This piece grips steel pipe of 38 to 76 mm for a welding head. Two face each other on swinging arms, and the same piece must fit either arm.

Datum is the left arm's pivot; the pipe's axis lies 17 mm right of it and 100 mm below. With the arm set for 65 mm pipe, the seat's reference point is 26.8 mm left and 112 mm below. The seat faces the pipe and 5 degrees upward, and is 45 mm high and 14 mm wide. On its mid-plane are M4 screws 14 mm above and 13 mm below that point, reaching 4 mm past the seat, and a 3 mm dowel 4 mm below it, standing out 3.5 mm.

Each jaw presses with 1 kN and the pair must hold 15 N m on 38 mm pipe. Centre the pipe within 1 mm. No carbon steel may touch it. When open, the jaw swings behind a frame face 31 mm from the arm's mid-plane. We need 240 a year.

Without wedging, two jaws at 1 kN and a friction of 0.3 hold 11 N m on 38 mm pipe, so a flat face is not enough. A vee raises the flank forces and centres the pipe.

The arm tilts the jaw as the diameter changes, so the flanks are convex arcs of 30 and 60 mm radius instead of planes. They meet every pipe at 30 degrees or more. The friction angle is 17 degrees, so a dry pipe still slides into the vee.

Between them the root is hollowed to about 6 mm above the seat. The upper screw's thread runs through there; the lower one is blind. Screws and dowel lie at mid-length, so the jaw turns round to fit the other arm. Its 60 mm length leaves 1 mm to the frame.

420 stainless can be hardened and keeps carbon steel off the pipe. The profile is milled, the flanks get teeth of 1 mm pitch with 0.2 mm lands, and these are then hardened.

CAD program (FreeCAD, mm):

```python
"""Jaw."""

import math

import FreeCAD as App
import Part
from FreeCAD import Vector


def sin(angle):
    return math.sin(math.radians(angle))


def cos(angle):
    return math.cos(math.radians(angle))


def polar(radius, angle, centre=(0, 0)):
    return centre[0] + radius * sin(angle), centre[1] + radius * cos(angle)


def on_face(y, points):
    return [Vector(x, y, z) for x, z in points]


PITCH = {2: 0.4, 2.5: 0.45, 3: 0.5, 4: 0.7, 5: 0.8, 6: 1, 8: 1.25}
SLIP = 0.02
PAD_AT = (-26.8, -112)
PAD_TILT = 5
JAW_SCREWS = (14, -13)
JAW_DOWEL = -4
JAW_L = 60
JAW_FACE = [(29.8, 20.1), (19.9, 11.6), (0.3, 10), (-12.2, 19.4)], (30, 13, 60)  # 38 to 76 mm
JAW_BACK = [(-23.5, 15.7), (-25, 13), (-21.5, 5)]
SERRATION = (1, 0.2)


def sagitta_arc(start, end, sagitta):
    """An arc on the jaw's end face; a positive sagitta bulges to the left of the way from start to end."""
    dx, dz = end[0] - start[0], end[1] - start[1]
    chord = math.hypot(dx, dz)
    middle = (start[0] + end[0]) / 2 - sagitta * dz / chord, (start[1] + end[1]) / 2 + sagitta * dx / chord
    return Part.Arc(*on_face(-JAW_L / 2, [start, middle, end]))


def radius_arc(start, end, radius):
    """The short arc of that radius; its sign gives the side, as for the sagitta."""
    half = math.hypot(end[0] - start[0], end[1] - start[1]) / 2
    sagitta = abs(radius) - math.sqrt(radius**2 - half**2)
    return sagitta_arc(start, end, math.copysign(sagitta, radius))


def holes(points, way, d, depth):
    """Holes from a face that looks along way."""
    return [Part.makeCylinder(d / 2, depth, p, -way) for p in points]


def tap_drill(m):
    return round(m - PITCH[m], 1 if m > 3 else 2)


def tapped(points, way, m, depth):
    """Blind threads, drilled three pitches deeper."""
    return holes(points, way, m, depth) + holes(points, way, tap_drill(m), depth + 3 * PITCH[m])


def on_pad(along, out=0.0, side=1):
    """A point along the jaw's seat and out from it, from the arm's pivot; side is 1 on the left arm."""
    return side * (PAD_AT[0] + out * cos(PAD_TILT) - along * sin(PAD_TILT)), PAD_AT[1] + out * sin(PAD_TILT) + along * cos(PAD_TILT)


def pad_way(side=1):
    return Vector(-side * cos(PAD_TILT), 0, -sin(PAD_TILT))


def jaw_face(face):
    """Its upper flank, root and lower flank."""
    (lip, upper, lower, toe), (upper_r, root_r, lower_r) = [on_pad(*p) for p in face[0]], face[1]
    return [radius_arc(lip, upper, upper_r), radius_arc(upper, lower, -root_r), radius_arc(lower, toe, lower_r)]


def serrations(face):
    """The corner (x, z) of each notch in the flanks, and the way (up or down) in which it opens toward the root."""
    pitch, land = SERRATION
    for flank, way in zip(jaw_face(face)[::2], (-1, 1)):
        count = int(flank.length() / pitch)
        first, last = flank.FirstParameter, flank.LastParameter
        for k in range(count):
            ends = [flank.value(first + (last - first) * (k + share) / count) for share in (land / 2, 1 - land / 2)]
            inner, outer = sorted(ends, key=lambda p: p.x)
            yield round(inner.x, 2), round(outer.z, 2), way


def plain_jaw(face, back):
    """Origin on the left arm's pivot."""
    arcs, (tip, hollow_start, hollow_end) = jaw_face(face), (on_pad(*p) for p in back)
    lip, toe = on_pad(*face[0][0]), on_pad(*face[0][-1])
    edges = [arc.toShape() for arc in arcs]
    edges += Part.makePolygon(on_face(-JAW_L / 2, [toe, tip, hollow_start])).Edges
    edges.append(sagitta_arc(hollow_start, hollow_end, -1).toShape())
    edges += Part.makePolygon(on_face(-JAW_L / 2, [hollow_end, on_pad(-22), on_pad(20), polar(2.5, -65, lip), lip])).Edges
    piece = Part.Face(Part.Wire(edges)).extrude(Vector(0, JAW_L, 0))
    drills = holes(on_face(0, [on_pad(JAW_DOWEL)]), pad_way(), 3 + SLIP, 4)
    drills += holes(on_face(0, [on_pad(JAW_SCREWS[0])]), pad_way(), 4, 15)
    drills += tapped(on_face(0, [on_pad(JAW_SCREWS[1])]), pad_way(), 4, 5.5)
    return piece.cut(drills)


def jaw(face, back):
    blank, size = plain_jaw(face, back), SERRATION[0]
    notches = [
        Part.makeBox(size, JAW_L, size, Vector(x, -JAW_L / 2, min(z, z + way * size)))
        for x, z, way in serrations(face)
    ]
    return blank.cut(notches).removeSplitter()


result = jaw(JAW_FACE, JAW_BACK)
Part.show(result)
```
